The gripper of a bomb disposal robot moves out 150 mm on this part, which slides in plastic guides inside a square tube of 60 mm inner width. Measured back from that tube's mouth with the gripper drawn in, the gripper's flange joins it 9 mm in front; a motor plate inside it is held by an M4 screw from above and one from below at 97 mm; and the motor and a slip ring 48 mm square fill it from 65 to 207 mm. A rear guide, 14 mm long, is pinned to its tail with a 5 mm pin that passes beside a central cable, and room behind ends at 265 mm; fully out with 11 kg it bends with about 70 N m, in rain and grit, and 60 are used a year.

The slip ring sets the inside and the outer tube the outside. A 56 x 56 x 3 mm tube leaves 1 mm round the ring and 2 mm a side for the guides. No stock tube has that outside, so it is made from 60 x 60 x 5 mm tube in 6063-T6, which has the same 50 mm bore: sawn, milled down by 2 mm on each side with the outer corners rounded to 3 mm, and drilled.

Strength is no issue: 70,000 / 10,700 = 6.6 MPa in the plain section. Wear is, so the tube is hard anodised where it runs on plastic.

I make it 248 mm long. With the rear guide it ends 253 mm behind the mouth, inside the room, and at full stroke 89 mm of tube still sits in the outer one. That spreads the guides and keeps their load to about 1 kN.

The motor plate's two holes are countersunk, because heads standing out would foul the front guide. The pin's hole crosses the tail 8 mm from its end and 9 mm off centre, which leaves the middle to the cable.

The model, in build123d:

```python
"""Wrist slide, drawn in: x runs forward, z up, and the outer tube's mouth is at x = 399."""

import math
from build123d import *

X, Y, Z = Vector(1, 0, 0), Vector(0, 1, 0), Vector(0, 0, 1)
STANDING = (Align.CENTER, Align.CENTER, Align.MIN)
CUT = Mode.SUBTRACT


def frame(at, axis=Z, across=None):
    """A place whose z points along axis."""
    across = across or (Y if abs(Vector(axis).X) > 0.9 else X)
    return Plane(origin=at, x_dir=across, z_dir=axis).location


def grid(xs, ys, zs):
    return [Vector(x, y, z) for x in xs for y in ys for z in zs]


def both(half, middle=0):
    return (middle - half, middle + half)


CLEAR = {3: 3.4, 4: 4.5, 5: 5.5, 6: 6.6, 8: 9, 10: 11, 12: 13}
SUNK_HEAD = 2.24  # head over thread, ISO 10642
TIGHT = 0.02
SLIDE = 56
SLIDE_X = (160, 408)
TUBE_WALL = 3
PISTON_PIN = 5
BULKHEAD_X = (296, 308)
BULKHEAD_SCREWS = grid([sum(BULKHEAD_X) / 2], [0], both(SLIDE / 2))


def boss(points, way, d, length, mode=Mode.ADD):
    with Locations(*[frame(p, way) for p in points]):
        Cylinder(d / 2, length, align=STANDING, mode=mode)


def drill(points, way, d, depth):
    boss(points, way, d, depth, CUT)


def countersink(points, way, d, hole):
    with Locations(*[frame(p, way) for p in points]):
        Cone(d / 2, hole / 2, (d - hole) / 2, align=STANDING, mode=CUT)


def sunk_holes(points, way, m, depth):
    drill(points, way, CLEAR[m], depth)
    countersink(points, way, SUNK_HEAD * m, CLEAR[m])


def outline(plane, *corners):
    """A polygon of (x, y), or (x, y, corner radius)."""
    plain, bends = [Vector(*c[:2]) for c in corners], []
    for k, corner in enumerate(corners):
        a, b = ((n - plain[k]).normalized() for n in (plain[k - 1], plain[(k + 1) % len(plain)]))
        radius, half = (corner[2] if len(corner) > 2 else 0), math.radians(a.get_angle(b)) / 2
        bends.append((plain[k] + a * radius / math.tan(half), plain[k] + (a + b).normalized() * (radius / math.sin(half) - radius), plain[k] + b * radius / math.tan(half)))
    return closed(plane, bends)


def closed(plane, bends):
    with BuildSketch(plane, mode=Mode.PRIVATE) as sketch:
        with BuildLine():
            for k, (start, middle, end) in enumerate(bends):
                Line(bends[k - 1][2], start)
                if (end - start).length > 1e-6:
                    ThreePointArc(start, middle, end)
        make_face()
    return sketch.sketch


def square_tube(plane, size, wall, length, radius):
    half = size / 2
    extrude(outline(plane, *[(x * half, y * half, radius) for x, y in ((-1, -1), (1, -1), (1, 1), (-1, 1))]), length, plane.z_dir)
    extrude(outline(plane, *[(x * (half - wall), y * (half - wall)) for x, y in ((-1, -1), (1, -1), (1, 1), (-1, 1))]), length, plane.z_dir, mode=CUT)


with BuildPart() as tube:
    square_tube(Plane((SLIDE_X[0], 0, 0), Y, X), SLIDE, TUBE_WALL, SLIDE_X[1] - SLIDE_X[0], TUBE_WALL)
    drill([(SLIDE_X[0] + 8, 9, -SLIDE / 2)], Z, PISTON_PIN - TIGHT, SLIDE)
    for at, way in zip(BULKHEAD_SCREWS, (Z, -Z)):
        sunk_holes([at], way, 4, TUBE_WALL)

result = tube.part
```
